The mains cable enters our air shower through an M16 gland in the top of the roof box. The roof lid must come off with the cable still connected, so the gland needs its own support, fixed to the box.

Take the gland's axis at the lid's underside as datum, x toward the booth's middle, y toward the nearer end wall:
- The box's floor is 97.6 mm below. Its inturned lip ends at x = −125, level with the lid's underside.
- The lid has a 40 mm wide slot, from its edge to 20 mm past the axis. Nothing may fall through it.
- A 40 mm cable port lies in the floor at y = −8. The 8.8 mm mains cable drops into it, a fan cable leaves it toward +x and an earth wire toward −y.
- The gland's nut, 22 mm across flats, is fitted from below.

The box is 1.21 mm stainless 304, passivated when complete. The cable may be tugged by hand. Air is −5 to 45 °C, up to 85% humidity. We need 300 a year.

The gland has to stay put while the lid slides away, and the lid's slot has to be closed from below. One folded Z does both.

Its top is 90 mm wide and runs 170 mm, from the box's lip to 45 mm past the gland. It therefore underlaps the slot by 25 mm on both sides and at its end. It lies level with the lip, so the lid rests flat on both.

A single upright web stands at y = 45, with a 20 mm foot turned outward onto the floor. The other long side and the inner end stay open. The cable can drop into the port, the fan cable and the earth wire can leave it, and a hand can reach the gland nut.

I use 1.9 mm stainless 304, laser cut and bent twice. It welds to the lip and floor of the same steel and is passivated with them. The 16.2 mm hole passes the M16 thread and is covered by the nut.

The model, in CadQuery:

```python
"""Gland bracket."""

import cadquery as cq

SKIN = 1.21
PLATE = 1.9
WIDTH = 1400
ROOF_H = 100
ROOF_LIP = 25
MAINS_AT = (-550, 258)
MAINS_HOLE = 16.2
GLAND_SEAT = 45
GLAND_FOOT = 20


def make_gland_bracket():
    """Carries the mains gland just under the lid, which so lifts off with the cable in place. It butts on the roof's lip and stands on its floor."""
    floor = 2 * SKIN - ROOF_H + PLATE
    start = ROOF_LIP - WIDTH / 2 - MAINS_AT[0]
    return (
        cq.Workplane("YZ", origin=(start, 0, 0))
        .moveTo(GLAND_SEAT + GLAND_FOOT, floor)
        .lineTo(GLAND_SEAT + PLATE, floor)
        .tangentArcPoint((-PLATE, PLATE))
        .lineTo(GLAND_SEAT, -2 * PLATE)
        .tangentArcPoint((-2 * PLATE, 2 * PLATE))
        .lineTo(-GLAND_SEAT, 0)
        .lineTo(-GLAND_SEAT, -PLATE)
        .lineTo(GLAND_SEAT - 2 * PLATE, -PLATE)
        .tangentArcPoint((PLATE, -PLATE))
        .lineTo(GLAND_SEAT - PLATE, floor + PLATE)
        .tangentArcPoint((2 * PLATE, -2 * PLATE))
        .lineTo(GLAND_SEAT + GLAND_FOOT, floor - PLATE)
        .close()
        .extrude(GLAND_SEAT - start)
        .faces(">Z")
        .workplane(origin=(0, 0, 0))
        .hole(MAINS_HOLE, PLATE)
    )


result = make_gland_bracket()
```
